On top of a robot's 160 mm base column, this visible ring clamps the outer race of a 120 mm bearing and carries the fixed half of the end stop for the turning joint. Taking the column's top face as zero, the bearing's upper face is at 13 mm with a laminated shim on it (112 mm inside), peeled to about 0.5 mm so that the race is just nipped, the column has eight M6 threads on a 143 mm circle starting at 22.5°, and the shoulder turns overhead with its underside at 19 mm out to 127 mm diameter, at 29 mm beyond that, and a 96 mm spigot reaching down inside. A notch in the shoulder's front shows the joint's zero against a mark on this ring at 0°. Under the shoulder a 16 mm round stop head circles at 80.5 mm radius with its lower face at 19.5 mm, standing at 45° when the joint is at zero; it must be caught just past 170° each way with about 1.9 kN, indoors, on 1,200 robots a year.

The ring stays in sight and holds threads that take knocks, so it is stainless 303: it cuts freely and needs no coating. Turning it from tube avoids boring out a solid centre.

It is 18 mm tall, which leaves 1 mm under the shoulder. Its 120 mm bore runs to 13.5 mm, and above that a 4.5 mm lip closes in to 111 mm, covering the whole shim and still clearing the spigot by 7.5 mm. The M6 heads sink into counterbores 7 mm deep, with 11 mm of steel left under them.

The stop is an M8 cap screw at 72.5 mm radius and 225°. Its 13 mm head meets the 16 mm head when their centres are 14.5 mm apart, which is 9.1° short of half a turn, so the joint stops at ±170.9°. Three more M8 threads, a quarter turn apart, let a customer narrow the range.

The model, in CadQuery:

```python
"""J1 ring, for the turning joint. Levels count from the robot's foot: the column's top face, the brief's zero, is at 169."""

import math
import cadquery as cq

LEAD = 0.5  # lead-in chamfers
CLEAR = {2: 2.4, 2.5: 2.9, 3: 3.4, 4: 4.5, 5: 5.5, 6: 6.6, 8: 9}

J1_BEARING_OD = 120
SHIM_T = 0.5
COLUMN_D = 160
COLUMN_TOP = 169
RING_TOP = 187
RING_LIP = 111
J1_STOP_R = 72.5
HUB_TOP = 182

# the turned ring: a bearing seat below, a lip above
ring = (
    cq.Workplane("XY", origin=(0, 0, COLUMN_TOP))
    .circle(COLUMN_D / 2)
    .circle(RING_LIP / 2)
    .extrude(RING_TOP - COLUMN_TOP)
    .faces("<Z")
    .workplane()
    .hole(J1_BEARING_OD, HUB_TOP + SHIM_T - COLUMN_TOP)
)

# both edges of the lip's bore, and all edges of the end faces
lip_edges = cq.selectors.RadiusNthSelector(0)
end_edges = cq.selectors.StringSyntaxSelector("<Z or >Z")
ring = ring.edges(lip_edges + end_edges).chamfer(LEAD)

# screws and counterbores
ring = (
    ring.faces(">Z")
    .workplane(origin=(0, 0, RING_TOP))
    .polarArray(143 / 2, 22.5, 360, 8)
    .cboreHole(CLEAR[6], 11, 7)
)

# stop screws: the first is used; the others narrow the range
stop_screws = (
    cq.Workplane("XY", origin=(0, 0, RING_TOP))
    .polarArray(J1_STOP_R, 225, 360, 4)
    .circle(8 / 2)
    .extrude(COLUMN_TOP - RING_TOP)
)

# origin mark
mark_r, mark_depth = 2, 4
origin_mark = (
    cq.Workplane("XZ", origin=(73, 0, RING_TOP))
    .polyline([
        (0, 0),
        (mark_r, 0),
        (mark_r, -mark_depth),
        (0, -mark_depth - mark_r * math.tan(math.radians(20))),
    ])
    .close()
    .revolve(360, (0, 0), (0, 1))
)

result = ring.cut(stop_screws).cut(origin_mark)
```
